- Keeps fingers out of the stretch rollers of a pallet wrapper from the right, while the film still gets out.
- Stands upright on the rear face of an aluminium back plate, between a floor and a top plate 526 mm apart, which are screwed on later.
- Datum: that rear face. A film roller of 35 mm runs with its axis 124 mm behind it, in line with the wall, and must stay free.
- A cable bush for a 22 mm hole passes 23 mm behind the back plate and 448 mm above the floor.
- Load: a hand leaning on it. It travels up and down with the carriage, so it should be light.
- 300 a year.

A guard works by the gap it leaves. The roller's front lies 124 - 17.5 = 106.5 mm behind the back plate. I end the wall at 99 mm, which leaves 7.5 mm: enough for film, too little for most fingers.

The wall is 525 mm high and stands midway in the 526 mm between floor and top. The 0.5 mm at each end lets no finger through, but leaves room for the coat, the cut's tolerance and the weld's pull: at the full 526 mm the wall would jam between the two plates and keep them from seating. It is a plain laser-cut rectangle of 4 mm 6061-T6, welded along one edge to the back plate. At 4 mm it welds to a thicker plate without burning through, and a hand on its free edge hardly bends it over 99 mm.

The only hole is the 22 mm one for the cable bush, which keeps the leads off the cut edge. It is coated together with the back.

The part in CadQuery (millimetres):

```python
"""Nip wall, drawn flat: x runs to the rear, with the back plate's rear face at x = 282; y runs up, with the floor at y = 348."""

import cadquery as cq

PLATE = 8
SHEET = 4
TROLLEY_Y = 266
BACK_Y = TROLLEY_Y + PLATE
CARRIAGE_Z = (348, 874)
END_GAP = 0.5  # air between the wall and the floor, and between the wall and the top
EAR_X, EAR_Z = (-312, -197), (760, 1012)
NIP_WALL = (-129, 381)  # the wall's place across the machine, not used here, and the x of its rear edge as drawn

BACK_REAR = BACK_Y + PLATE
BOX_WIDE, BOX_DEEP = 68, 47
BOX_MID = (EAR_X[0] + 1 + BOX_WIDE / 2, sum(EAR_Z) / 2)
BOX_MOUTH = (BOX_WIDE / 2, -90, 24)
BOX_LEADS = (BACK_REAR + BOX_DEEP - BOX_MOUTH[2], BOX_MID[1] + BOX_MOUTH[1])  # x, y of the cable bush's hole, as drawn

wall = (
    cq.Workplane("XY")
    .moveTo((BACK_REAR + NIP_WALL[1]) / 2, sum(CARRIAGE_Z) / 2)
    .rect(NIP_WALL[1] - BACK_REAR, CARRIAGE_Z[1] - CARRIAGE_Z[0] - 2 * END_GAP)
    .moveTo(*BOX_LEADS)
    .circle(22 / 2)
    .extrude(SHEET)
)

result = wall
```
